We need the arm that carries one motor of a quadcopter. The same part must serve all four corners, always with the same face up. Origin on the motor's axis, +x outward.

The motor stands on top with four M3 screws at (±6.7, ±6.7). The head of its shaft screw, 5.7 mm across, turns just below the motor's face and must run free. At the inner end two plates clamp the arm from x = -100 inward, with M3 bolts at x = -109.6 and -126.6. The craft's middle plane crosses the axis at x = -137.7, at 55° to it, and the opposite arm comes up to its other side. Between the plates, a screw head on a 6 mm washer sits at x = -126.1, 10.1 mm to one side of the axis; which side depends on the corner.

Three 2.2 mm leads lie side by side along the top and are taped down. Full thrust is 23.5 N upward; the motor may rise 2 mm, since the battery is close above the blades. Every gram counts. Carbon-fibre laminate can't be had. 4,000 a year.

Stiffness decides. Solid phenolic laminate 5 mm thick would rise about 8 mm at full thrust, so I use 5 mm aluminium 7075-T6, routed and anodised.

The waist is 11.4 mm wide. The leads need a flat top, so the weight comes out of the underside: a flute 7.4 mm wide and 3.5 mm deep, which saves 6 g. It leaves a 1.5 mm web and two 2 mm legs, 66 mm⁴ together. The rise is 23.5 × 100³ / (3 × 71,000 × 66) = 1.7 mm, and the stress 74 mm from the motor is 83 MPa. The flute stops at the clamp and short of the motor screws.

The arm widens to about 17 mm near the outer bolt and 25 mm at the motor. At the inner bolt it narrows to 13 mm, which leaves 0.5 mm to the washer beside it. A 7.25 mm hole clears the turning screw head. The root ends in a point with both flanks at 55°, 0.1 mm short of the middle plane, so the symmetrical part fits left or right.

CAD program (build123d, mm):

```python
"""Arm. One shape serves all four corners. Two bolts hold the pointed root, which ends just short of its neighbour's at the centre line."""

import math
from build123d import *

M3_CLEAR = 3.2
CORNERS = {"front left": (1, -1), "rear left": (1, 1), "rear right": (-1, 1), "front right": (-1, -1)}
MOTOR_X, MOTOR_Y = 112.7, 95.9
ARM_T = 5
MID_POST_X, MID_POST_Y = 23, 33
ARM_L = math.hypot(MOTOR_X - MID_POST_X, MOTOR_Y - MID_POST_Y)
ARM_ANGLE = math.degrees(math.atan2(MOTOR_Y - MID_POST_Y, MOTOR_X - MID_POST_X))
ARM_BOLT_PITCH, ARM_ROOT_HALF, ARM_HALF, ARM_BUTT_GAP = 17, 6.5, 5.7, 0.1  # root
MOTOR_PCD, SHAFT_CLEAR_D = 19, 7.25  # four M3 on the standard 19 mm circle
ARM_TIP = 22.4
ARM_FLUTE_W, ARM_FLUTE_DEPTH, ARM_FLUTE_FROM, ARM_FLUTE_TO = 7.4, 3.5, -100, -12  # in the underside, to lighten the aluminium arm
ARM_PAD = [(-13, 9, 14), (-7, 13, 6), (0, 11, 6), (7, 11.6, 6), (20, 5.8, 2)]
ARM_SIDE = [(-ARM_L - ARM_BOLT_PITCH, ARM_ROOT_HALF, 20), (-ARM_L + 4, 8.5, 40), (-74, ARM_HALF, 200), (-25, ARM_HALF, 25), *ARM_PAD]


def bend(before, corner, after, radius):
    """Start, middle and end of the arc that rounds a corner."""
    back, on = (before - corner).normalized(), (after - corner).normalized()
    half = math.radians(back.get_angle(on)) / 2
    reach = radius / math.tan(half)
    return corner + back * reach, corner + (back + on).normalized() * (radius / math.sin(half) - radius), corner + on * reach


def outline(corners):
    """A face through corners (x, y) or (x, y, radius)."""
    points = [Vector(c[0], c[1]) for c in corners]
    arcs = [bend(points[k - 1], p, points[(k + 1) % len(points)], c[2]) if c[2:] and c[2] else (p,) for k, (p, c) in enumerate(zip(points, corners))]
    edges = []
    for before, arc in zip(arcs[-1:] + arcs, arcs):
        edges.append(Edge.make_line(before[-1], arc[0]))
        if len(arc) == 3:
            edges.append(Edge.make_three_point_arc(*arc))
    face = Face(Wire(edges))
    return face if face.normal_at().Z > 0 else -face


def both_edges(edge, tip=()):
    """The corners of one edge of an arm, its tip, and back along the other."""
    return [*edge, *tip, *[(x, -y, *rest) for x, y, *rest in reversed(edge)]]


def four(x, y):
    return [(i * x, j * y) for i, j in CORNERS.values()]


MOTOR_SCREWS = four(MOTOR_PCD / 2 / math.sqrt(2), MOTOR_PCD / 2 / math.sqrt(2))

slant = math.radians(ARM_ANGLE)
point, shoulder = [(-ARM_L + (ARM_BUTT_GAP - MID_POST_X + y * math.sin(slant)) / math.cos(slant), y, 1.5) for y in (0, ARM_ROOT_HALF)]
with BuildPart() as arm:
    extrude(outline([*both_edges([shoulder, *ARM_SIDE], [(ARM_TIP, 0, 4)]), point]), ARM_T)
    with BuildSketch(), Locations(((ARM_FLUTE_FROM + ARM_FLUTE_TO) / 2, 0)):
        SlotOverall(ARM_FLUTE_TO - ARM_FLUTE_FROM, ARM_FLUTE_W)
    extrude(amount=ARM_FLUTE_DEPTH, mode=Mode.SUBTRACT)
    Hole(SHAFT_CLEAR_D / 2)
    with Locations(*MOTOR_SCREWS, (-ARM_L, 0), (-ARM_L - ARM_BOLT_PITCH, 0)):
        Hole(M3_CLEAR / 2)

result = arm.part
```
